Sludge leaves a tank-cleaning crawler through a straight run along its top, under 0.9 bar of vacuum. Datum: the run's axis at the crawler's mid-length, x rearward.

At x -399.6 the axis meets the next tube, of the same section, which slopes down at 15° toward the nozzle. At x 375 the run ends in a hose coupling's weld socket, 80.2 mm in bore and 10 mm deep. Two saddles of 40 mm radius, at x ±334 to ±354, are welded on from below. Moving track lugs pass 48.9 mm from the axis, and 46.4 mm when a track floats inward.

The hose can pull with 1000 N. If the nozzle hits a wall, 600 N pushes rearward on the front end, 238 mm below the axis and 145 mm to one side. The sludge is oily, corrosive and abrasive. Thirty a year.

The weld socket and saddles call for an 80 mm outside diameter, which also clears the lugs by 8.9 mm, and still by 6.4 mm when a track floats inward. Standard tube in 316 suits the corrosive sludge and welds to the coupling, so the part is simply sawn to length and polished after welding.

A 2 mm wall leaves a 76 mm bore. The worst bending is at the front, from the nozzle's knock: 600 N at levers of 238 and 145 mm makes 167 N m, and the section's 9320 mm³ turns that into 18 MPa. The hose's pull makes about 2 MPa. The rest of the wall is there for wear and for easy TIG welding.

The front end is mitred at 7.5°, half the 15° bend, so both tubes show the same oval at the joint and meet edge to edge. The rear end is square and bottoms in the socket. The length along the axis is 774.6 mm.

The part in build123d (millimetres):

```python
"""Pipe along x, its rear toward +x and its top toward +y. The origin is where the axis meets the front mitre, at x -399.6 from the crawler's mid-length."""

import math
from build123d import *

PIPE_D, PIPE_WALL, PIPE_END, NECK_X = 80, 2, 375, -475
ELBOW_Z = 150
ELBOW = [(75, 70), (45, 40), (15, 30)]  # slope and length of each tube that leads up from the nozzle, lowest first; the pipe is raised to stand 9 clear of the lugs, and 6.5 when a track floats inward
KINKS = [(NECK_X + sum(l * math.cos(math.radians(a)) for a, l in ELBOW[:k]), ELBOW_Z + sum(l * math.sin(math.radians(a)) for a, l in ELBOW[:k])) for k in range(4)]
PIPE_L = PIPE_END - KINKS[3][0]
MITRES = [90 - ELBOW[0][0], (ELBOW[0][0] - ELBOW[1][0]) / 2, (ELBOW[1][0] - ELBOW[2][0]) / 2, ELBOW[2][0] / 2]
length = PIPE_L
start = MITRES[3]
end = 0

a, b = PIPE_D * math.tan(math.radians(start)), PIPE_D * math.tan(math.radians(end))
with BuildPart() as tube:
    with BuildSketch(Plane.YZ.offset(-PIPE_D)):
        Circle(PIPE_D / 2)
        Circle(PIPE_D / 2 - PIPE_WALL, mode=Mode.SUBTRACT)
    extrude(amount=length + 2 * PIPE_D)
    with BuildSketch():
        Polygon((a, -PIPE_D), (length - b, -PIPE_D), (length + b, PIPE_D), (-a, PIPE_D), align=None)
    extrude(amount=PIPE_D, both=True, mode=Mode.INTERSECT)

result = tube.part
```
